A robot's arm hangs on a beam 590 mm long, and this is one of the beam's two upright sides. Take the arm's shaft axis and the carriage's front face as datums. The carriage has a groove 8.4 mm wide and 2 mm deep, from 45 mm above the axis to 105 below, with M4 screws coming through it at 30 above and 10, 50 and 90 below. Three 12 mm cross plates, 90 mm deep where they meet the side, start at 330, 440 and 578 mm. Each has a tenon 28 mm high on the axis and M4 threads 29 mm above and below it. Cable clips need M4 screws on the inner face at 360 and 398 mm, 32 mm below the axis. The side carries half of 77 N m at its root. Make two a year, light and stiff.

Bending is greatest at the carriage, so the plate is 150 mm deep there and tapers to 90 mm between 157 and 349 mm. It is 8 mm 6061-T6, cut by laser. At the root 39 N m over 8 x 150² / 6 = 30,000 mm3 is only 1.3 MPa, which leaves metal to spare: two windows and two slots lighten it and give hands and leads a way in.

The root enters the groove by 2 mm, which locates it sideways; the four M4 screws clamp it, and friction under them carries the weight. Their threads go 12 mm into the plate's edge, with 2 mm of metal to each side.

Mortises of 12.4 x 28.4 mm take the tenons with 0.4 mm of play; the last is open at the tip. Countersunk M4 screws above and below them clamp the plates together with nothing standing out, and the tenons catch any slip. The clip threads go right through.

The part in CadQuery (millimetres):

```python
"""Far beam side."""

import cadquery as cq

PITCH = {3: 0.5, 4: 0.7, 5: 0.8, 6: 1, 8: 1.25}  # ISO metric coarse
CORE = {3: 2.5, 4: 3.3, 5: 4.2, 6: 5, 8: 6.8}
CLEAR = {3: 3.4, 4: 4.5, 5: 5.5, 6: 6.6, 8: 9}
SINK = {3: 6.8, 4: 9.1}  # countersinks for ISO 10642
BEAM_L = 590
BEAM_T = 8
BEAM_ROOT, BEAM_TIP, BEAM_TAPER = 150, 90, (157, 349)
BEAM_TOP = BEAM_TIP / 2
CARRIAGE_Z = BEAM_TOP - BEAM_ROOT / 2
WINDOW_EDGE, WINDOW_R, SQUARE_WINDOW, TAPER_WINDOW, TAPER_WINDOW_END = 29, 10, (37, 119), (157, 317), 35
SLOTS_X, SLOT_L, SLOT_H, SLOT_R = (382, 514), 51, 32, 13
RIB_T, RIBS_X = 12, (330, 440, BEAM_L - 12)  # motor plate, middle rib, end plate
TENON_H = 28
TENON_PLAY = 0.4
RIB_SCREW_Z = 29
ROOT_SCREWS_Z = (-60, -20, 20, 60)
ROOT_THREAD = 12
GROOVE_DEEP = 2  # takes the root of each beam side
BEAM_CLIPS_X = (398, 360)
BEAM_CLIP_Z = -32


def tapped_blind(m, depth):
    """Cutter for a blind tapped hole that starts at the origin and runs along +X."""
    drilled = depth + 2.5 * PITCH[m]
    return (
        cq.Workplane("XY")
        .polyline([
            (0, 0), (0, m / 2), (depth, m / 2), (depth, CORE[m] / 2), (drilled, CORE[m] / 2),
            (drilled + 0.3 * CORE[m], 0),  # the drill's point
        ])
        .close()
        .revolve(360, (0, 0), (1, 0))
    )


foot, top = BEAM_TOP - BEAM_ROOT, BEAM_TOP - WINDOW_EDGE
square_window = (
    cq.Workplane("XY")
    .center(sum(SQUARE_WINDOW) / 2, CARRIAGE_Z)
    .rect(SQUARE_WINDOW[1] - SQUARE_WINDOW[0], BEAM_ROOT - 2 * WINDOW_EDGE)
    .extrude(BEAM_T)
    .edges("|Z").fillet(WINDOW_R)
)
taper_window = (
    cq.Workplane("XY")
    .polyline([
        (TAPER_WINDOW[0], foot + WINDOW_EDGE - 2),
        (TAPER_WINDOW[1], top - TAPER_WINDOW_END),
        (TAPER_WINDOW[1], top), (TAPER_WINDOW[0], top),
    ])
    .close()
    .extrude(BEAM_T)
    .edges("|Z").fillet(WINDOW_R)
)
slots = (
    cq.Workplane("XY")
    .pushPoints([(x, 0) for x in SLOTS_X])
    .rect(SLOT_L, SLOT_H)
    .extrude(BEAM_T)
    .edges("|Z").fillet(SLOT_R)
)

plate = (
    cq.Workplane("XY")
    .polyline([
        (-GROOVE_DEEP, foot), (BEAM_TAPER[0], foot), (BEAM_TAPER[1], -BEAM_TOP), (BEAM_L, -BEAM_TOP),
        (BEAM_L, BEAM_TOP), (-GROOVE_DEEP, BEAM_TOP),
    ])
    .close()
    .extrude(BEAM_T)
    .cut(square_window)
    .cut(taper_window)
    .cut(slots)
)

mortises = (
    cq.Workplane("XY")
    .pushPoints([(x + RIB_T / 2, 0) for x in RIBS_X])
    .rect(RIB_T + TENON_PLAY, TENON_H + TENON_PLAY)
    .extrude(BEAM_T)
)
plate = plate.cut(mortises)

# rib screws, sunk into the outer face
plate = (
    plate.faces("<Z").workplane(origin=(0, 0, 0))
    .pushPoints([(x + RIB_T / 2, u * RIB_SCREW_Z) for x in RIBS_X for u in (-1, 1)])
    .cskHole(CLEAR[4], SINK[4], 90)
)

# root screws
root_hole = tapped_blind(4, ROOT_THREAD)
for z in ROOT_SCREWS_Z:
    plate = plate.cut(root_hole.translate((-GROOVE_DEEP, CARRIAGE_Z + z, BEAM_T / 2)))

# clip screws
clip_holes = (
    cq.Workplane("XY")
    .pushPoints([(x, BEAM_CLIP_Z) for x in BEAM_CLIPS_X])
    .circle(4 / 2)
    .extrude(BEAM_T)
)
plate = plate.cut(clip_holes)

result = plate
```
